A small rescue boat carries its battery tray and an electronics shelf on a support along the port side of its bottom. We need 200 a year.

Datum: x aft from the fore bulkhead's rear face, y to port from the centreline, z up from the keel.
- The ASA hull's inner skin is at z 31 where y is 90, and rises outboard at 18 degrees.
- Tray and shelf lie at z 48. Their screws, 2.9 mm tapping, stand at y 90 and x 127, 205, 283, 361 (tray), 429, 558 and 683 (shelf). They reach up to 8 mm below z 48.
- A bulkhead at x 388 to 391 has a slot 8.6 mm wide, centred on y 90, with its top at z 48.3.
- Floor frames reach out to y 85.5. The transom is at x 706.
- Load when the boat is dropped: 350 N from the tray, down or up.
- Bilge water, salt.

The support is one straight section from end to end, so I saw it from ABS strip, which bonds well to an ASA hull. It is 8 mm wide, to pass the 8.6 mm slot, and 690 mm long, which leaves 1 mm at the fore bulkhead and carries the last screw 8 mm from the aft end.

The underside is bevelled at 18 degrees, so the glue line is even and the top lies level. That makes the strip 18.3 mm high inboard and 15.7 mm outboard.

Seven pilot holes of 2.3 mm take the tapping screws, with 2.85 mm of plastic on each side. They are 10 mm deep: more than the 8 mm that the screws reach, and still at least 5 mm short of the glue. In a rebound the four tray screws share 350 N, about 88 N each.

The model, in build123d:

```python
"""Port rail. The origin is the middle of its top at the fore end: x 1, y 90, z 48 from the brief's datum. X runs aft and Z up, but Y runs to starboard, so the deeper, inboard side is at +Y.
RAIL_X and the screws' places count from the boat's nose, 543 mm ahead of the datum."""

from math import cos, radians, tan
from build123d import *

HULL_WALL = 2.3
DEADRISE = 18
KEEL_R = 14
RAIL_X, RAIL_L, RAIL_Y, RAIL_W, RAIL_TOP = 544, 690, 90, 8, 48
TRAY_SCREWS, SHELF_SCREWS = (670, 748, 826, 904), (972, 1101, 1226)
PILOT_HOLE, PILOT_DEPTH = 2.3, 10  # for 2.9 mm tapping screws


def bottom_z(y, depth=0):
    """Height of the flat of the aft bottom at y, depth inside the outer skin."""
    return KEEL_R - (KEEL_R - depth) / cos(radians(DEADRISE)) + abs(y) * tan(radians(DEADRISE))


def turned(*profile):
    """A round body from its (radius, z) corners."""
    with BuildPart() as body:
        with BuildSketch(Plane.XZ):
            Polygon(*profile, align=None)
        revolve(axis=Axis.Z)
    return body.part


def drilled(d, depth):
    """A blind hole down from z = 0, to the tip of the drill."""
    return turned((0, 0), (d / 2, 0), (d / 2, 0.3 * d - depth), (0, -depth))


def rail_section():
    """About the middle of its top; the underside is bevelled to the bottom."""
    return [(RAIL_W / 2, 0), (-RAIL_W / 2, 0)] + [(y, bottom_z(RAIL_Y + y, HULL_WALL + 0.05) - RAIL_TOP) for y in (-RAIL_W / 2, RAIL_W / 2)]


side = -1

with BuildPart() as strip:
    with BuildSketch(Plane.YZ):
        Polygon(*[(side * y, z) for y, z in rail_section()][::side], align=None)
    extrude(amount=RAIL_L)
    with Locations(*[(x - RAIL_X, 0) for x in TRAY_SCREWS + SHELF_SCREWS]):
        add(drilled(PILOT_HOLE, PILOT_DEPTH), mode=Mode.SUBTRACT)

result = strip.part
```
